One of two identical flat cheeks, inner faces 64 mm apart, that form a spraying helicopter's frame; 600 a year, in pesticide mist. Positions: mm aft of mast @ mm above ground.

- M3, upper block: −96/−82/82/102 @460; lower block: −81/−69/−6/6 @352
- M3 pairs ±4.5, cross bars: −396/−252 @287, ±158 @351, −208 @460
- M3, boom clamps 200/335 @426/464; spray boom 240/270 @303; switch −196 @301/379
- M4, spacers: ±105 @410/430, 338 @386; post 132 @482
- 3 mm dowels, locating blocks: −75/0 @352, −89/74 @460
- Motor mount: M3 −182/−166/−150 @404, sliding ±2
- Controller standoffs 4.2: −210/−120 @412/452
- Servo body 40x20 at 270 @408; M3 246/294 @403/413
- Wheels and belts cross the plate: −53…60 @392–451; −132…−33 @368–387; 77…107 @438–452
- Upper block's ears cross it: −4…49 @456–464
- Tubes pass below it: landing gear, 16 mm, ±158 @330; spray boom, 22 mm, 255 @277
- Battery tray on top @291, forward of −217; 20 mm straps at −372/−276
- Loads: 75 N down at −324, 84 N shared by the spacers at ±105

So many holes in one plane call for a laser-cut sheet, and one pattern serves both sides: each plate carries every hole, even those that only one side uses. I take 7075-T6, 2 mm thick.

The battery arm is the critical place. It is 23 mm deep at its root, 107 mm behind the load: 75 × 107 / (2 × 23² / 6) = 46 MPa, a small part of the alloy's strength.

Each block is located by two dowels. The front one stands in a 3.02 mm hole, the rear one in a slot 4 mm long, so the pair fixes height and angle without fighting over its spacing. These are reamed and milled after cutting, because they need a closer size than the screw holes.

The motor mount's holes are slots with 4 mm of travel, to tension its belt. The top edge is cut away round the large wheels, and the idler gets its own 33 x 17 mm window. Six further windows save mass, leaving triangles and ribs between the joints.

CAD program (build123d, mm):

```python
"""Side plate. Drawn flat: X is the distance aft of the mast, Y the height above the ground."""

from build123d import *

SIDES = (1, -1)
CLEAR = {3: 3.4, 4: 4.5, 5: 5.5, 6: 6.6}  # ISO 273 medium
DOWEL_FREE = 3.02
BOW_Y = 158
PLATE_T = 2
FLOOR_Z, FLOOR_T, DECK_Z, DECK_T, MOUNT_Z, MOUNT_T = 347, 10, 456, 8, 400, 8
DECK_TOP = DECK_Z + DECK_T
DECK_SCREWS, FLOOR_SCREW_STEP, MOUNT_SCREWS = (-96, -82, 82, 102), 6, (-19, -3, 13)
DECK_DOWELS = (-89, 74)
DOWEL_SLOT = 4
BAR_T = 8
BAR_SCREW_STEP = 4.5
TRAY_Y = -324
TRAY_Z = 291
SHEET_T = 1.5
TRAY_BAR_STEP = 72
STRAP_STEP = 48
STRAP_W = 20
TRAY_BEND = 2
TRAY_END = 107
FRAME_FRONT, KEEL_Z = TRAY_Y + TRAY_END, 268  # the plates' front edge, and their lower edge at the root of the battery arms
BOW_BARS = [(s * BOW_Y, FLOOR_Z + BAR_T / 2) for s in SIDES]
TRAY_BARS = [(TRAY_Y + s * TRAY_BAR_STEP, TRAY_Z - BAR_T / 2) for s in SIDES]
NOSE_BAR = (-208, DECK_TOP - BAR_T / 2)
HANGER_Y, HANGER_SCREWS_Z = 105, (410, 430)
UNIT_AT = (-165, 432)
UNIT_HOLES = (90, 40)
STANDOFF_D = 4.2
SWITCH_AT = (-196, 340)
SWITCH_SCREW = 39
REAR_POST = (132, 482)
MODULE = 2
PINION_TEETH = 15
GEAR_TEETH = 60
LAY_Y = -MODULE * (PINION_TEETH + GEAR_TEETH) / 2
MOTOR_Y = LAY_Y - 87.9  # centres of the 400 mm belt
IDLER_Y = 92
IDLER_WINDOW = (33, 17)
HORN_SHORT = 7
SERVO_HOLES = [(x, y) for x in (-14, 34) for y in (-5, 5)]  # standard servo: pocket 41 x 21, holes 48 x 10
BOOM_Z = 445
CLAMP_YS = (200, 335)
CLAMP_SCREWS = [(1, -19), (-1, -19), (-1, 19)]  # side and height of the screws in each boom clamp; its upper left jaw is slit and takes none
BRACE_FOOT = (338, 386)
ROD_DROP = 30
TAIL_SERVO_Y = 280
SPRAY_Y = 255
SPRAY_Z = 277
SPRAY_CLAMP_SCREWS = [(s * 15, 26) for s in SIDES]


def corners(size):
    return [(a * size[0] / 2, b * size[1] / 2) for a in SIDES for b in SIDES]


def outline(points):
    """A face through corners (x, y) or (x, y, radius)."""
    with BuildSketch(mode=Mode.PRIVATE) as face:
        flat = [p[:2] for p in points]
        anticlockwise = sum(a[0] * b[1] - b[0] * a[1] for a, b in zip(flat, flat[1:] + flat[:1])) > 0
        Polygon(*(flat if anticlockwise else flat[::-1]), align=None)
        for x, y, radius in (p for p in points if len(p) == 3):
            fillet(face.vertices().sort_by_distance((x, y, 0))[0], radius)
    return face.sketch


FLOOR_SCREWS = [y + s * FLOOR_SCREW_STEP for y in (0, LAY_Y) for s in SIDES]
SPACERS = [*[(s * HANGER_Y, z) for s in SIDES for z in HANGER_SCREWS_Z], BRACE_FOOT]
FLOOR_DOWELS = (LAY_Y, 0)
PLATE_DOWELS, PLATE_SLOTS = ([(low, FLOOR_Z + FLOOR_T / 2), (high, DECK_Z + DECK_T / 2)] for low, high in zip(FLOOR_DOWELS, DECK_DOWELS))
TAIL_SERVO_Z = BOOM_Z - ROD_DROP - HORN_SHORT


def bar_screws(bars):
    return [(y + s * BAR_SCREW_STEP, z) for y, z in bars for s in SIDES]


edge = [(-407, TRAY_Z, 2), (-407, 280, 4), (-250, KEEL_Z, 20), (-196, KEEL_Z, 15), (-170, 300, 15), (-170, 340, 5), (-132, 340, 6), (-112, 326, 10), (112, 326, 10), (132, 340, 6),
        (205, 340, 15), (232, 296, 6), (278, 296, 6), (292, 352, 30), (348, 376, 8), (348, 470, 4), (150, 470, 5), (142, 491, 6), (122, 491, 6), (112, DECK_TOP, 5),
        (66, DECK_TOP, 3), (66, 386, 10), (-22, 386, 5), (-26, 365, 4), (-142, 365, 5), (-142, 391, 5), (-72, 391, 8), (-72, DECK_TOP, 3), (FRAME_FRONT, DECK_TOP, 3),
        (FRAME_FRONT, TRAY_Z, TRAY_BEND + SHEET_T)]
windows = [[(-200, 416, 6), (-130, 416, 6), (-130, 454, 6), (-200, 454, 6)],
           [(20, 338, 6), (108, 338, 6), (108, 374, 6), (20, 374, 6)],
           [(122, 364, 6), (184, 364, 6), (122, 440, 5)],
           [(186, 380, 5), (186, 456, 6), (124, 456, 5)],
           [(198, 352, 5), (240, 322, 8), (268, 322, 6), (284, 382, 6), (198, 382, 6)],
           [(214, 428, 6), (322, 428, 6), (322, 459, 6), (214, 459, 6)]]
with BuildPart() as plate:
    with BuildSketch():
        add(outline(edge))
        for window in windows:
            add(outline(window), mode=Mode.SUBTRACT)
        with Locations(*[(TRAY_Y + s * STRAP_STEP, TRAY_Z) for s in SIDES]):
            RectangleRounded(STRAP_W + 4, 4, 1.5, mode=Mode.SUBTRACT)
        with Locations((TAIL_SERVO_Y - 10, TAIL_SERVO_Z)):
            RectangleRounded(41, 21, 1, mode=Mode.SUBTRACT)
        with Locations((IDLER_Y, BOOM_Z)):
            RectangleRounded(*IDLER_WINDOW, 2, mode=Mode.SUBTRACT)
        with Locations(*PLATE_DOWELS):
            Circle(DOWEL_FREE / 2, mode=Mode.SUBTRACT)
        with Locations(*PLATE_SLOTS):
            SlotOverall(DOWEL_SLOT, DOWEL_FREE, mode=Mode.SUBTRACT)
        with Locations(*[(y, DECK_Z + DECK_T / 2) for y in DECK_SCREWS], *[(y, FLOOR_Z + FLOOR_T / 2) for y in FLOOR_SCREWS],
                       *bar_screws([*BOW_BARS, *TRAY_BARS, NOSE_BAR]), *[(y, BOOM_Z + z) for y in CLAMP_YS for _, z in CLAMP_SCREWS[1:]],
                       *[(SPRAY_Y + y, SPRAY_Z + z) for y, z in SPRAY_CLAMP_SCREWS], *[(TAIL_SERVO_Y - y, TAIL_SERVO_Z + z) for y, z in SERVO_HOLES],
                       *[(SWITCH_AT[0], SWITCH_AT[1] + s * SWITCH_SCREW) for s in SIDES]):
            Circle(CLEAR[3] / 2, mode=Mode.SUBTRACT)
        with Locations(*SPACERS, REAR_POST):
            Circle(CLEAR[4] / 2, mode=Mode.SUBTRACT)
        with Locations(*[(UNIT_AT[0] + y, UNIT_AT[1] + z) for y, z in corners(UNIT_HOLES)]):
            Circle(STANDOFF_D / 2, mode=Mode.SUBTRACT)
        with Locations(*[(MOTOR_Y + y, MOUNT_Z + MOUNT_T / 2) for y in MOUNT_SCREWS]):
            SlotCenterToCenter(4, CLEAR[3], mode=Mode.SUBTRACT)  # belt tension
    extrude(amount=PLATE_T)

result = plate.part
```
